Design a tray that holds an autopilot and a power board clear of engine vibration in a small aircraft. Measure from the tray's centre, x forward and y left.

Four rubber dampers with M4 threads carry it from below, at x ±48, y ±40. The power board is 80 x 60 mm, centred at y 34. It stands on 8 mm posts with M3 threads at both ends, at x ±36, y 8 and 60. The autopilot is 82 x 44 mm, centred at y -36, and is stuck down on foam tape. Two brake leads come up from under the floor near the middle, and run to the power board.

There is free room from x -60 to +69 and y ±90. Board and autopilot weigh about 0.2 kg together and see 3.8 g. The bay is dry. Yearly need: 50.

With 0.2 kg at 3.8 g the load is only 7 N. Plywood 4 mm thick carries it easily, gives the foam tape a flat face and doesn't conduct under the board. It is cut by laser and varnished.

The tray is 112 x 132 mm, with 6 mm corners. That covers both units side by side and leaves 4 mm to the nearest obstacle behind, so it can move on its dampers.

Holes for the dampers are 4.5 mm and those for the board's posts 3.4 mm, both with clearance for their M4 and M3 screws. The damper screws lie outside the two units, so the loaded tray can be lifted out whole.

A 56 x 11 mm slot lies in the gap between autopilot and board. The leads come up there with round ends to bear on, and needn't go round the tray's edge.

CAD program (CadQuery, mm):

```python
"""Avionics tray."""

import cadquery as cq

TRAY_L = 112
TRAY_W = 132
TRAY_T = 4
DAMPERS = (48, 40)
BOARD_Y = 34
BOARD_HOLES = (36, 26)
SIDES = (1, -1)  # left, right


def corners(x, y):
    return [(a * x, b * y) for a in SIDES for b in SIDES]


result = (
    cq.Workplane("XY")
    .rect(TRAY_L, TRAY_W)
    .extrude(TRAY_T)
    .edges("|Z")
    .fillet(6)
    .workplane(origin=(0, 0, 0))
    .pushPoints(corners(*DAMPERS))
    .circle(2.25)
    .cutThruAll()
    .workplane(origin=(0, 0, 0))
    .pushPoints([(x, BOARD_Y + y) for x, y in corners(*BOARD_HOLES)])
    .circle(1.7)
    .cutThruAll()
    .workplane(origin=(0, 0, 0))
    .center(0, -4)
    .slot2D(56, 11)  # leads from under the floor
    .cutThruAll()
)
```
